The cover closes the rear of a 60 mm servomotor over its resolver and lets the signal lead out at the side. Datum: motor axis and the housing's rear face.

- Three M3 threads at radius 23.2 mm, at 90, 210 and 330°, each with a 5.2 mm counterbore 1.5 mm deep. Screw heads are 5.7 x 1.65 mm, on sealing washers 7 x 0.5 mm.
- Inside, a resolver of 36.8 mm diameter stands 13.5 mm high, and a screw head on the axis 17.3 mm. Its three clamps, 7.4 mm across at radius 21 mm, at 0, 120 and 240°, reach radius 24.7 mm and stand 4 mm high with their screws. Its connector, between 55 and 80°, reaches radius 23.8 mm and stands 10.7 mm high.
- A 1 mm rubber gasket, bore 50.2 mm, lies on the face.
- The 4.8 mm lead leaves towards 0°, offset 10.5 mm towards 90°. Its grommet has a 7.4 mm neck for a 2 mm wall, and 8.6 mm rims 1.5 mm thick. Its ferrule is 6.4 mm square and 4 mm long, and must not pull or twist.
- Room: 60 mm square, 33 mm to the rear. At the corners a key must pass to the motor's four mounting screws, on a 70 mm circle at 45, 135, 225 and 315°.
- Dust and spray; 20,000 a year.

At 20,000 a year a moulding in PBT-GF30 pays for its tool and brings lead pocket, ribs and screw bosses in one shot. Everything must draw along the axis, so the lead's opening is an arch that runs down to the foot, and the mould needs no slide. Walls are 2 mm with 1° of draft.

The cover is 20 mm high. That leaves 18 mm inside, 0.7 mm over the highest screw head. Foot and bosses stop on the housing, and a 0.8 mm rebate squeezes the 1 mm gasket by a fifth, however hard the screws are tightened. Noses of 4.9 mm on the bosses enter the 5.2 mm counterbores and locate the cover. Heads and washers sink into 2.6 mm recesses.

The arch is 0.25 mm smaller than the grommet's neck on the radius, which seals it. Behind it, two ribs and a flat-sided well hold the ferrule with 0.15 mm of play a side at the mouth.

The model, in build123d:

```python
"""Cover."""

from math import cos, radians, sin, tan
from build123d import *

FRAME = 60
NOTCH_X, NOTCH_Y, NOTCH_R = 20, 19.5, 5  # hollow corners let a key reach the mounting screws
EDGE_R = 2
TIE_X = 17
TIE_Y = 26.7
CHANNEL_R = 3
CHANNEL_X, CHANNEL_Y = TIE_X - CHANNEL_R, TIE_Y - CHANNEL_R  # screw channels of the rear housing
BRACKET_L = 21
STATOR_L = 22
HOUSING_L = 44
HOUSING_AT = BRACKET_L + STATOR_L
REAR_AT = HOUSING_AT + HOUSING_L
COVER_SCREWS = (90, 210, 330)
COVER_SCREW_R = 23.2
COVER_H, COVER_D, COVER_DRAFT, COVER_EDGE, RIM_H, FOOT_H, FOOT_INSET = 20, 57.2, 1, 1, 1.6, 3.5, 0.4
COVER_WALL = 2
GASKET_SET = 0.8
GASKET_LAND = 1.05
COVER_BOSS_D = 6
COVER_HOLE = 3.2
NOSE_D = 4.9
NOSE_H = 1.2
SINK_D = 7.3
SINK_H = 2.6
EXIT_Y = 10.5  # the signal lead leaves towards +x, so far to the side of the axis
SIGNAL_D = 4.8
GROMMET_WALL, GROMMET_RIM, GROMMET_RIM_T, GROMMET_LEAN, SQUEEZE = 1.3, 0.6, 1.5, 1, 0.25
SIGNAL_FERRULE = (6.4, 4)
CLEAT_T, CLEAT_PLAY, CLEAT_DRAFT = 1.4, 0.15, 0.55
CLEAT_AT = -GROMMET_RIM_T - 0.2  # along the lead, from the wall's inner face
FERRULE_AT = CLEAT_AT - CLEAT_T - CLEAT_PLAY
SIGNAL_Z = REAR_AT + GASKET_SET + SIGNAL_D / 2 + GROMMET_WALL - SQUEEZE
SIGNAL_WALL_AT = FRAME / 2 - FOOT_INSET - COVER_WALL - 0.1
POCKET_W, POCKET_H = SIGNAL_D + 2 * (GROMMET_WALL + GROMMET_RIM + 0.3), SIGNAL_Z - REAR_AT + SIGNAL_D / 2 + GROMMET_WALL + GROMMET_RIM + 0.8
ON_BASE = (Align.CENTER, Align.CENTER, Align.MIN)


def polar(r, angle):
    return r * cos(radians(angle)), r * sin(radians(angle))


def slope(angle, length):
    return length * tan(radians(angle))


def quartered(corners):
    """Corners (x, y, radius) of the first quadrant, mirrored into the other three."""
    half = corners + [(-x, y, r) for x, y, r in reversed(corners)]
    return half + [(-x, -y, r) for x, y, r in half]


def rounded(corners, plane=Plane.XY):
    """A face through corners (x, y, radius)."""
    with BuildSketch(plane) as sketch:
        Polygon(*[(x, y) for x, y, _ in corners], align=None)
        for radius in sorted({r for _, _, r in corners if r}):
            spots = [Vector(x, y) for x, y, r in corners if r == radius]
            fillet([v for v in sketch.vertices() if any((Vector(v) - s).length < 1e-4 for s in spots)], radius)
    return sketch.sketch


def half_section(points):
    """A face through (radius, z) or (radius, z, fillet), to be revolved about z."""
    return rounded([(*p, 0)[:3] for p in points], Plane.XZ)


def frame_corners(inset=0):
    side, x, y = FRAME / 2 - inset, NOTCH_X - inset, NOTCH_Y - inset
    return quartered([(side, y, EDGE_R - inset), (x, y, NOTCH_R + inset), (x, side, EDGE_R - inset)])


def frame_outline(inset=0):
    return rounded(frame_corners(inset))


def drafted(outline, start, end, angle, inset=0):
    """A solid of that outline, which leans in by the angle from z = 0."""
    with BuildPart() as part:
        loft([Pos(0, 0, z) * outline(inset + slope(angle, z)) for z in (start, end)], ruled=True)
    return part.part


def channel_outline(inset=0):
    """The frame's outline with the four screw channels."""
    side, x, y = FRAME / 2 - inset, CHANNEL_X - inset, CHANNEL_Y - inset
    with BuildSketch() as sketch:
        add(frame_outline(inset))
        for sx, sy in ((1, 1), (-1, 1), (-1, -1), (1, -1)):
            with Locations((sx * (x + FRAME / 4), sy * (y + FRAME / 4))):
                RectangleRounded(FRAME / 2, FRAME / 2, CHANNEL_R + inset, mode=Mode.SUBTRACT)
        steps = [v for v in sketch.vertices() if abs(abs(v.Y) - y) < 1e-4 and abs(v.X) > NOTCH_X - 1]
        lips = [v for v in sketch.vertices() if abs(abs(v.Y) - side) < 1e-4]
        fillet(steps + lips, EDGE_R - inset)
    return sketch.sketch


def arch(radius, foot, plane):
    """A round top about the plane's origin, on sides that run down to -foot."""
    with BuildSketch(plane) as sketch:
        spread = radius + slope(GROMMET_LEAN, foot)
        with BuildLine():
            CenterArc((0, 0), radius, 0, 180)
            Polyline((-radius, 0), (-spread, -foot), (spread, -foot), (radius, 0))
        make_face()
    return sketch.sketch


def foot_outline(inset=0):
    return rounded(quartered([(FRAME / 2 - inset, NOTCH_Y - inset, EDGE_R - inset)]))


def cover_outside():
    with BuildPart() as outside:
        add(drafted(channel_outline, 0, RIM_H, COVER_DRAFT, FOOT_INSET))
        add(drafted(foot_outline, RIM_H, FOOT_H, COVER_DRAFT, FOOT_INSET))
        revolve(half_section([(0, 0), (COVER_D / 2, 0), (COVER_D / 2 - slope(COVER_DRAFT, COVER_H), COVER_H, COVER_EDGE), (0, COVER_H)]), Axis.Z)
        # Outlet of the signal lead
        with BuildSketch():
            with Locations((SIGNAL_WALL_AT + COVER_WALL, EXIT_Y)):
                RectangleRounded(14, POCKET_W + 2 * COVER_WALL, 1.5, align=(Align.MAX, Align.CENTER))
        extrude(amount=POCKET_H + COVER_WALL, taper=COVER_DRAFT)
    return outside.part


def gasket_outline(land):
    """Reaches so far under the cover's wall, round the room and the grommet's pocket."""
    with BuildSketch() as outline:
        Circle(COVER_D / 2 - COVER_WALL + land)
        with Locations((SIGNAL_WALL_AT + land, EXIT_Y)):
            RectangleRounded(12, POCKET_W + 2 * land, land, align=(Align.MAX, Align.CENTER))
    return outline.sketch


def cleat_end(ferrule):
    """Where the cleat's inner rib ends, along the lead from the wall's inner face."""
    return FERRULE_AT - ferrule[1] - CLEAT_PLAY - CLEAT_T


def cover_room():
    """What the mould's core leaves free in the cover: the room round the screw bosses and the cleat, the pockets of grommet and ferrule, and the gasket's rebate."""
    r, top, lead = COVER_D / 2 - COVER_WALL, COVER_H - COVER_WALL, SIGNAL_Z - REAR_AT
    rebate, cleat = gasket_outline(GASKET_LAND + 0.15), SIGNAL_WALL_AT + cleat_end(SIGNAL_FERRULE)
    with BuildPart() as drum:
        revolve(half_section([(0, 0), (r, 0), (r - slope(COVER_DRAFT, top), top, 1), (0, top)]), Axis.Z)
    with BuildPart() as well:
        with BuildSketch():
            with Locations((cleat + CLEAT_T, EXIT_Y)):
                Rectangle(SIGNAL_FERRULE[1] + 2 * CLEAT_PLAY, SIGNAL_FERRULE[0] + 2 * CLEAT_PLAY, align=(Align.MIN, Align.CENTER))
        extrude(amount=top, taper=CLEAT_DRAFT)
    with BuildPart() as room:
        add(drum.part)
        with BuildSketch():
            with Locations((cleat, EXIT_Y)):
                RectangleRounded(FRAME / 2, POCKET_W + 2, 1, align=(Align.MIN, Align.CENTER))
        extrude(amount=COVER_H, taper=-CLEAT_DRAFT, mode=Mode.SUBTRACT)
        add([well.part & drum.part, split(well.part, Plane.XY.offset(POCKET_H), Keep.BOTTOM, mode=Mode.PRIVATE)])
        with BuildSketch():
            with Locations((SIGNAL_WALL_AT + CLEAT_AT, EXIT_Y)):
                Rectangle(0.1 - CLEAT_AT, POCKET_W, align=(Align.MIN, Align.CENTER))
        extrude(amount=POCKET_H, taper=CLEAT_DRAFT)
        for radius, x0, x1 in ((SIGNAL_D / 2 + 0.1, cleat - 1, SIGNAL_WALL_AT - 1), (SIGNAL_D / 2 + GROMMET_WALL - SQUEEZE, SIGNAL_WALL_AT - 1, SIGNAL_WALL_AT + 4)):
            extrude(arch(radius, lead, Plane((x0, EXIT_Y, lead), x_dir=(0, 1, 0), z_dir=(1, 0, 0))), x1 - x0)
        for angle in COVER_SCREWS:
            for start, width in ((0, COVER_BOSS_D), (COVER_H - SINK_H - COVER_WALL, SINK_D + 2.8)):
                with BuildSketch(Plane.XY.offset(start).rotated((0, 0, angle))):
                    with Locations((COVER_SCREW_R + 3, 0)):
                        SlotCenterToCenter(6, width)
                extrude(amount=COVER_H - start, taper=-0.6, mode=Mode.SUBTRACT)
        extrude(rebate, GASKET_SET)
    return room.part


def cover_noses():
    """The bosses stop on the housing, as the foot does; their noses locate the cover."""
    with BuildPart() as noses:
        with Locations(*[polar(COVER_SCREW_R, a) for a in COVER_SCREWS]):
            Cylinder(COVER_BOSS_D / 2 - 0.05, GASKET_SET, align=ON_BASE)
            with Locations((0, 0, -NOSE_H)):
                Cone(NOSE_D / 2 - 0.05, NOSE_D / 2, NOSE_H, align=ON_BASE)
    return noses.part


def cover_holes():
    seat, middle = COVER_H - SINK_H, COVER_H / 2 - 2
    with BuildPart() as hole:
        revolve(half_section([(0, -NOSE_H), (COVER_HOLE / 2 + 0.1, -NOSE_H), (COVER_HOLE / 2, middle), (COVER_HOLE / 2 + 0.1, seat), (SINK_D / 2, seat),
                              (SINK_D / 2 + 0.05, COVER_H), (0, COVER_H)]), Axis.Z)
    return [Pos(*polar(COVER_SCREW_R, a)) * hole.part for a in COVER_SCREWS]


with BuildPart() as cover:
    add(cover_outside())
    add(cover_room(), mode=Mode.SUBTRACT)
    add(cover_noses())
    add(cover_holes(), mode=Mode.SUBTRACT)

result = cover.part
```
